Design the upper shell of a cover for three motors behind a robot's elbow. The elbow casting has two upright flanks 197 mm apart, each with two M5 threads 70 mm apart in height; the lower thread is the datum, and the casting's shoulder is 8 mm in front of it. A lower shell, 200 mm wide outside, is to be joined on 12 mm below the datum, and an end sheet 261 mm behind it. Motor plates inside reach 106 mm above the datum and 95 mm to either side of the middle. A fixed plate lies 110.5 mm above it. A cable harness comes down through that plate in an area 114 mm wide, from 60 to 154 mm behind the datum, and the finished cover must slide off backward with the harness in place. 300 a year, indoors, in dust.

Between the motor plates and the fixed plate there are only 4.5 mm of height, so the shell is thin sheet: 1.52 mm DC01, which also welds well to the other two sheets. Laser cutting and two bends make it a channel 200 mm wide, 122 mm high and 267 mm long. Its sides fit the casting's flanks, and its top passes 0.5 mm under the fixed plate.

The harness decides the main cut. A closed hole would trap the cables, so the top has a slot 114 mm wide that runs from the front edge to 154 mm behind the screws. The cover can then be drawn back while the cables leave through the open end. A 43 mm strip stays on each side of the slot, stiffened by the bend beside it.

The bends have an inside radius of 8 mm. Four 5.5 mm holes take the M5 screws. The shell is coated after welding, so the seam is covered too.

The model, in CadQuery:

```python
"""Cover top. The origin is on the elbow's axis, midway between the flanks, with x forward and z up; the brief's datum, the lower thread, is at x = -39, z = 135."""

import cadquery as cq

CLEAR = {3: 3.4, 4: 4.5, 5: 5.5, 6: 6.6, 8: 9, 10: 11, 12: 13.5}
COVER_BACK = -302
COVER_FRONT = -33
COVER_TOP = 245
COVER_T = 1.52
COVER_BEND = 8
COVER_W, COVER_JOINT = 200, 123  # the last is the welded seam
COVER_SCREWS = [(-39, 135), (-39, 205)]
HOOD_X = -200
HOOD_END = -92
HOOD_W = 150

HOOD_WINDOW, HOOD_MIDDLE = (HOOD_END - HOOD_X - 14, HOOD_W - 36), (HOOD_X + HOOD_END) / 2


def block(width, height, radius):
    """A block as long as the cover, standing on the seam, with its upper long edges rounded."""
    back = COVER_BACK + COVER_T
    return (
        cq.Workplane("XY", origin=(back, 0, COVER_JOINT))
        .box(COVER_FRONT - back, width, height, centered=(False, True, False))
        .edges("|X and >Z")
        .fillet(radius)
    )


height = COVER_TOP - COVER_JOINT
top = block(COVER_W, height, COVER_BEND + COVER_T).cut(
    block(COVER_W - 2 * COVER_T, height - COVER_T, COVER_BEND)
)

screws = (
    cq.Workplane("XZ")
    .pushPoints(COVER_SCREWS)
    .circle(CLEAR[5] / 2)
    .extrude(COVER_W, both=True)
)

# The slot is open to the front, so that the cover slides off the harness
slot = (
    cq.Workplane("XY", origin=(HOOD_MIDDLE + 100, 0, COVER_TOP))
    .rect(HOOD_WINDOW[0] + 200, HOOD_WINDOW[1])
    .extrude(5, both=True)
    .edges("|Z")
    .fillet(8)
)

result = top.cut(screws).cut(slot)
```
